Under a tractor's right deck stands a fuel tank that weighs about 85 kg when full, and this part is its floor and its feet. The tank's walls stand on it with an outside footprint of 520 × 290 mm. The bay's floor has M8 threads 281 mm ahead of and behind the tank's middle and 105 mm to either side. The finished tank is lowered through a deck opening 695 × 320 mm, and a socket must reach the bolts from above. It must stay fuel-tight while the tractor jolts over apron joints. Twenty a year.

The floor and the feet can be the same piece, so nothing has to be welded on as a lug. It is a flat plate of S235, 594 × 306 × 5 mm, cut by laser.

Across the tank it stands 8 mm proud of the walls on each side. That is a ledge for an outside fillet weld, and the width still passes the 320 mm opening with 7 mm to spare on each side. Lengthwise it runs 37 mm past the walls, and these ends carry the four 9 mm holes. Their centres are 21 mm from the wall, which leaves room for a socket on an M8 head.

At 5 mm the ends can carry the jolts of a full tank without ribs, and the thicker edge is easier to weld tight. The corners have a 10 mm radius so that they don't catch on the way down.

The part in CadQuery (millimetres):

```python
"""Fuel tank base."""

import cadquery as cq

FUEL_TANK = (520, 290, 460)
TANK_BASE_T = 5
TANK_EAR = 42
CLEAR = {8: 9}

size = FUEL_TANK

result = (
    cq.Workplane("XY")
    .box(
        size[0] + 2 * TANK_EAR - 10,
        size[1] + 16,
        TANK_BASE_T,
        centered=(True, True, False),
    )
    .edges("|Z")
    .fillet(10)
    .faces(">Z")
    .workplane(origin=(0, 0, TANK_BASE_T))
    .rarray(size[0] + TANK_EAR, size[1] - 80, 2, 2)
    .hole(CLEAR[8])
)
```
